A rover's camera mast needs a stand over its power board. Two a year. Origin on the mast's axis at deck level; y rearward, z up.

- Deck: M3 screws come up from below at x ±65, y ±15.
- Mast foot: a 31.96 mm spigot from z 56 up, its flange at z 90, radial M3 threads at z 63, 45 degrees either side of forward. A 16 mm motor hangs from it to z 12.
- Power board: 104 wide, y -14 to 30, near the deck. Its sockets must stay dry in a shower, and leads need a way out.
- The body's cover begins at y 27.5, its underside at z 72.
- A 1 mm front panel, 136 wide, has M2.5 screws at x ±65, z 21 and 43.

Worst load: 35 N at z 526, from any side.

The board has to fit underneath, so this is a bridge: two 6 mm walls and a 7 mm roof, 136 x 38 mm, open behind. A small sill joins the walls at the front.

The push gives 35 N x 0.53 m = 18 N m at the deck. Fore and aft, with screws 30 mm apart, that is about 310 N on each of two M3 screws, in threads 10 deep. The side windows, 22 x 33, leave four legs of 8 x 6, at roughly 10 MPa.

A 14 mm high collar on the roof holds the mast's spigot, with ribs where the radial screws pass. The motor hangs through a 24 mm hole.

The board reaches further back than the roof. A gutter, milled in one with the roof, runs on to y 32 under the cover's edge. It catches the water of both and sheds it at its ends, beyond the board. 6061 from solid needs no welding and no joints to seal.

The model, in build123d:

```python
"""Pedestal, drawn in the rover's coordinates: the brief's origin, on the mast's axis at deck level, lies at y -84, z 165."""

import math
from build123d import *

MAST_Y = -84
SIDES = (1, -1)
LEAD = 0.3  # lead-in chamfer of seats and shaft ends
PITCH = {2: 0.4, 2.5: 0.45, 3: 0.5, 4: 0.7, 5: 0.8}
CLEAR = {2: 2.4, 2.5: 2.9, 3: 3.4, 4: 4.5}
CHASSIS_Z = 149
DECK_Z = 165
SKIN_T = 1
PEDESTAL_HALF, PEDESTAL_D, PEDESTAL_TOP, PEDESTAL_WALL, PEDESTAL_ROOF, PEDESTAL_SILL = 68, 38, 221, 6, 7, 4
GUTTER_W, GUTTER_H, GUTTER_WALL = 13, 4.5, 1.5  # behind the roof and below its top
PEDESTAL_WINDOW, PEDESTAL_WINDOW_Z, PEDESTAL_SCREW_Y, PEDESTAL_PANEL_Z = (22, 33), 191, 15, (186, 208)
COLLAR_TOP, COLLAR_RIB_R, COLLAR_RIB_W, COLLAR_SCREW_Z, ROOF_SCREW = 235, 21.5, 9, 228, (64, -72)
FOOT_D = 32
FOOT_BORE = 24
UP = (0, 0, 1)
DOWN = (0, 0, -1)
FORE = (0, -1, 0)
ON, UNDER = (Align.CENTER, Align.CENTER, Align.MIN), (Align.CENTER, Align.CENTER, Align.MAX)


def at(x, y, z, out=UP):
    """The place of a hole and of its screw; out points away from the work."""
    return Plane((x, y, z), z_dir=out).location


def polar(r, angle):
    return r * math.cos(math.radians(angle)), r * math.sin(math.radians(angle))


def spokes(r, z, count, start=0):
    return [radial(r, z, start + k * 360 / count) for k in range(count)]


def radial(r, z, angle):
    return at(*polar(r, angle), z, (*polar(1, angle), 0))


def corners(dx, dy, z, y=0, out=UP):
    return [at(i * dx / 2, y + j * dy / 2, z, out) for i in SIDES for j in SIDES]


def sunk(places, depth):
    return [place * Pos(0, 0, -depth) for place in places]


def outline(points, plane=Plane.XY):
    """A closed sketch through corners (u, v), or (u, v, radius) where they are rounded."""
    with BuildSketch() as flat:
        with BuildLine():
            Polyline(*[p[:2] for p in points], close=True)
        make_face()
        for p in points:
            if len(p) > 2:
                fillet(flat.vertices().sort_by_distance((*p[:2], 0))[0], p[2])
    face = flat.face()
    return plane * (face if face.normal_at().Z > 0 else -face)


def drill(places, d, depth):
    with Locations(*places):
        Cylinder(d / 2, depth, align=UNDER, mode=Mode.SUBTRACT)


def countersink(places, d, mouth):
    with Locations(*places):
        Cone(d / 2, mouth / 2, (mouth - d) / 2, align=UNDER, mode=Mode.SUBTRACT)


def seat(places, d, depth):
    drill(places, d, depth)
    countersink(places, d, d + 2 * LEAD)


def tap(places, size, depth):
    """A blind thread, with its core hole three pitches deeper."""
    drill(places, size, depth)
    drill(places, size - PITCH[size], depth + 3 * PITCH[size])


PEDESTAL_SCREW_X = PEDESTAL_HALF - PEDESTAL_WALL / 2
PEDESTAL_SCREWS = corners(2 * PEDESTAL_SCREW_X, 2 * PEDESTAL_SCREW_Y, CHASSIS_Z, MAST_Y, DOWN)
PEDESTAL_FRONT, PEDESTAL_BACK = MAST_Y - PEDESTAL_D / 2, MAST_Y + PEDESTAL_D / 2
FASCIA_SCREWS = [at(side * PEDESTAL_SCREW_X, PEDESTAL_FRONT - SKIN_T, z, FORE) for side in SIDES for z in PEDESTAL_PANEL_Z]
ROOF_SCREWS = [at(side * ROOF_SCREW[0], ROOF_SCREW[1], PEDESTAL_TOP) for side in SIDES]  # spare fixing points, which hold nothing
COLLAR_SCREWS = [Pos(0, MAST_Y, 0) * place for place in spokes(COLLAR_RIB_R, COLLAR_SCREW_Z, 4, 45)[2:]]


def both_sides(half):
    """An outline from its half at x > 0."""
    return half + [(-p[0], *p[1:]) for p in half[::-1]]


inner, roof = PEDESTAL_HALF - PEDESTAL_WALL, PEDESTAL_TOP - PEDESTAL_ROOF
with BuildPart() as pedestal:
    with Locations((0, MAST_Y, DECK_Z)):
        Box(2 * PEDESTAL_HALF, PEDESTAL_D, PEDESTAL_TOP - DECK_Z, align=ON)
    face = Plane.XZ.offset(-PEDESTAL_FRONT)
    extrude(outline(both_sides([(inner, DECK_Z + PEDESTAL_SILL, 5.5), (inner, roof, 5.5)]), face), -PEDESTAL_D, mode=Mode.SUBTRACT)
    extrude(outline(both_sides([(inner, DECK_Z), (inner, roof, 5.5)]), face.offset(-PEDESTAL_SILL)), -PEDESTAL_D, mode=Mode.SUBTRACT)
    with BuildSketch(Plane.YZ):
        with Locations((MAST_Y, PEDESTAL_WINDOW_Z)):
            RectangleRounded(*PEDESTAL_WINDOW, 3.5)
    extrude(amount=PEDESTAL_HALF, both=True, mode=Mode.SUBTRACT)
    # The gutter reaches in under the cover's edge. It roofs the power board's sockets, and sheds the water of both roofs at its ends, beyond the board.
    with Locations((0, PEDESTAL_BACK + GUTTER_W / 2, roof)):
        Box(2 * PEDESTAL_HALF, GUTTER_W, GUTTER_H, align=ON)
    with Locations((0, PEDESTAL_BACK + (GUTTER_W - GUTTER_WALL) / 2, roof + GUTTER_WALL)):
        Box(2 * PEDESTAL_HALF, GUTTER_W - GUTTER_WALL, GUTTER_H, align=ON, mode=Mode.SUBTRACT)
    with BuildSketch(Plane((0, MAST_Y, PEDESTAL_TOP))) as collar:
        Circle(PEDESTAL_D / 2 - 0.5)
        for angle in (45, -45):
            RectangleRounded(2 * COLLAR_RIB_R, COLLAR_RIB_W, 1, rotation=angle)
        fillet([v for v in collar.vertices() if math.hypot(v.X, v.Y) < PEDESTAL_D / 2 and abs(v.Y) > 1], 2.5)
    extrude(amount=COLLAR_TOP - PEDESTAL_TOP)
    seat([at(0, MAST_Y, COLLAR_TOP)], FOOT_D, COLLAR_TOP - PEDESTAL_TOP)
    drill([at(0, MAST_Y, PEDESTAL_TOP)], FOOT_BORE, PEDESTAL_ROOF)
    drill(COLLAR_SCREWS, CLEAR[3], 7)
    tap(sunk(PEDESTAL_SCREWS, DECK_Z - CHASSIS_Z), 3, 10)
    tap(sunk(FASCIA_SCREWS, SKIN_T), 2.5, 4.7)
    tap(ROOF_SCREWS, 3, 6)

result = pedestal.part
```
